- Four of these join the two gear plates of a small drive, one near each corner: 40,000 a year.
- The plates are 2.5 mm thick and must stand 17 mm apart, parallel.
- Each plate has a reamed 6 mm hole at every corner. The holes must line the plates up with each other, since both carry the same gear axes.
- A moulded shroud has eyes of 9.2 mm that slip over them.
- Sideways load: up to 230 N on the rear plate, shared by the four.
- The front plate must come off again for service. Inside it is dry and greasy.

Distance and alignment are both asked of one small part, so each end gets a shoulder and a spigot. The shoulders are 17 mm apart and set the gap. The spigots, 5.97 mm in 6 mm holes, line the plates up.

At 2.2 mm the spigots stay below the plate's outer face, so an M4 screw in each end clamps the plate against the shoulder. The M4 bore runs right through. Two 8 mm screws fit in the 21.4 mm length without meeting.

The body is 9 mm across, which leaves the shroud 0.2 mm of play. Its share of the load is 58 N. With both ends clamped, that bends it to about 7 MPa.

With 40,000 a year I turn it from free-cutting bright bar, which makes short chips and taps cleanly, and zinc plate it.

The model, in FreeCAD:

```python
"""Spacer."""

import FreeCAD as App
import Part
from FreeCAD import Vector

SPIGOT_PLAY = 0.03
PLATE_GAP = 17
SPACER_D, SPACER_SPIGOT_D, SPACER_SPIGOT_L = 9, 6, 2.2  # the spigots line the plates up
M4 = 4


def turned(*points):
    """A half section (radius, z) to revolve about z."""
    corners = [Vector(r, 0, z) for r, z in points]
    return Part.Face(Part.makePolygon(corners + corners[:1]))


def spacer_end():
    """(radius, z) from the lower spigot's end to the shoulder's rim."""
    spigot, r = (SPACER_SPIGOT_D - SPIGOT_PLAY) / 2, SPACER_D / 2
    return [(spigot - 0.3, -SPACER_SPIGOT_L), (spigot, 0.3 - SPACER_SPIGOT_L), (spigot, 0), (r - 0.2, 0), (r, 0.2)]


lower = [(M4 / 2, -SPACER_SPIGOT_L), *spacer_end()]
section = turned(*lower, *[(r, PLATE_GAP - z) for r, z in lower[::-1]])

result = section.revolve(Vector(0, 0, 0), Vector(0, 0, 1), 360)
Part.show(result)
```
